This is the body of a laboratory reaction flask. It lies in a heating mantle and carries three necks. Datum: its lowest point, z up, necks in the xz plane.

- Mantle well: takes a sphere of 185 to 195 mm.
- Centre neck: a 37 × 3 mm tube on the z axis, ending at z = 204.
- Side necks: two 30 × 3 mm tubes, leaning out 6°, with axes through x = ±64.5, z = 209. Their ends are hollowed to R60 about lines parallel to y through x = ±18.5, z = 140.5.
- The tubes expand by 3.3 × 10⁻⁶ per K. Joints must be permanent and vacuum-tight.
- Capacity: 3000 mL below the side openings.
- Loads: full vacuum; 100 N sideways 56 mm above the centre joint; 40 N sideways on a side neck, 67 mm from its joint's middle.
- -80 to 250 °C, solvents, hydrochloric acid; contents visible.
- At most 850 g; 3000 a year.

The contents must be visible, and the joints must survive 330 K of change. So the bulb is borosilicate glass 3.3, which expands like the tubes and fuses to them.

It is blown, turning, in a split mould. At 192 mm outside with a 3 mm wall the sphere holds 3.37 L, and three litres stand about 2.5 mm below the side openings. Vacuum gives 0.1 × 96 / (2 × 3) = 1.6 MPa. A 4 mm wall would weigh about 990 g, over the limit.

The top flares into a plain 37 mm neck with R17 outside and R20 inside, so the wall stays even. At the joint, 100 N × 56 mm on a modulus of 2520 mm³ gives 2.2 MPa.

Each side hole is reamed up by hand into a 30 mm collar, whose R60 end meets the hollowed tube. The collar's root has R8 outside. Inside it has R9 instead of the 11 mm of an even wall, which leaves more glass where the neck bends.

CAD program (CadQuery, mm):

```python
"""Bulb."""

import math

import cadquery as cq

GROUND_L = 40
BULB_R = 96  # 3000 mL stand below the side necks
WALL = 3  # heavy wall, alike in the bulb and the three neck tubes
HEIGHT = 260
NECK_R = 18.5
FLARE = 17
CENTRE_SHANK = 16  # from the throat down to the butt seal in the plain tube
CENTRE_THROAT_Z = HEIGHT - GROUND_L
CENTRE_SEAM_Z = CENTRE_THROAT_Z - CENTRE_SHANK
SIDE_R = 15
LEAN = 6
SIDE_THROAT_X = 64.5
SIDE_THROAT_Z = 209
SIDE_SHANK = 27  # from the throat down to the middle of the oval seal
BEVEL = 40  # of the tube's end, which follows the bulb
COPE_R = 60  # that end is coped with a core drill, where a diamond saw would leave it flat
SEAL_BLEND = 8
SEAL_LIP = 9  # the seal's round inside, which leaves the wall thicker there
NECK_L = 65  # from its throat, a side neck reaches the room of the bulb
SIDE_THROATS = [
    cq.Location((0, 0, 0), (0, 0, 1), turn) * cq.Location((SIDE_THROAT_X, 0, SIDE_THROAT_Z), (0, 1, 0), LEAN)
    for turn in (180, 0)
]
COPE = cq.Location((0, 0, -SIDE_SHANK), (0, 1, 0), BEVEL) * cq.Location(
    (0, 0, -COPE_R), (1, 0, 0), 90
)  # its axis, from a side throat


def bulb_body(inset):
    """The sphere, flaring into the plain centre neck."""
    sphere_r = BULB_R - inset
    neck_r = NECK_R - inset
    flare = FLARE + inset
    # the flare's centre, from the middle of the sphere
    flare_x = neck_r + flare
    flare_z = math.sqrt((sphere_r + flare) ** 2 - flare_x**2)
    share = sphere_r / (sphere_r + flare)
    middle = math.atan2(flare_z, flare_x) / 2 + math.pi / 2  # has no effect: the flare's arc below works out its own halfway point
    return (
        cq.Workplane("YZ")
        .moveTo(0, inset)
        .threePointArc((sphere_r, BULB_R), (flare_x * share, BULB_R + flare_z * share))
        .threePointArc(
            (flare_x + flare * math.cos(middle + math.pi / 2 - math.pi / 2 + 0)
             if False else flare_x - flare * math.cos(math.atan2(flare_z, flare_x) / 2),
             BULB_R + flare_z - flare * math.sin(math.atan2(flare_z, flare_x) / 2)),
            (neck_r, BULB_R + flare_z),
        )
        .lineTo(neck_r, CENTRE_SEAM_Z)
        .lineTo(0, CENTRE_SEAM_Z)
        .close()
        .revolve(360, (0, 0, 0), (0, 1, 0))
    )


def bulb_form(inset, blend):
    """The sphere, its neck and the collars of the two side holes as a solid: the outside, or the room within."""
    cope = cq.Workplane().cylinder(NECK_L, COPE_R).val().moved(COPE)
    collar = cq.Workplane().circle(SIDE_R - inset).extrude(-NECK_L).intersect(cq.Workplane(obj=cope))
    form = bulb_body(inset)
    for throat in SIDE_THROATS:
        form = form.union(cq.Workplane(obj=collar.val().moved(throat)))
    return form.faces("%SPHERE").edges("%BSPLINE").fillet(blend)


result = bulb_form(0, SEAL_BLEND).cut(bulb_form(WALL, SEAL_LIP))
```
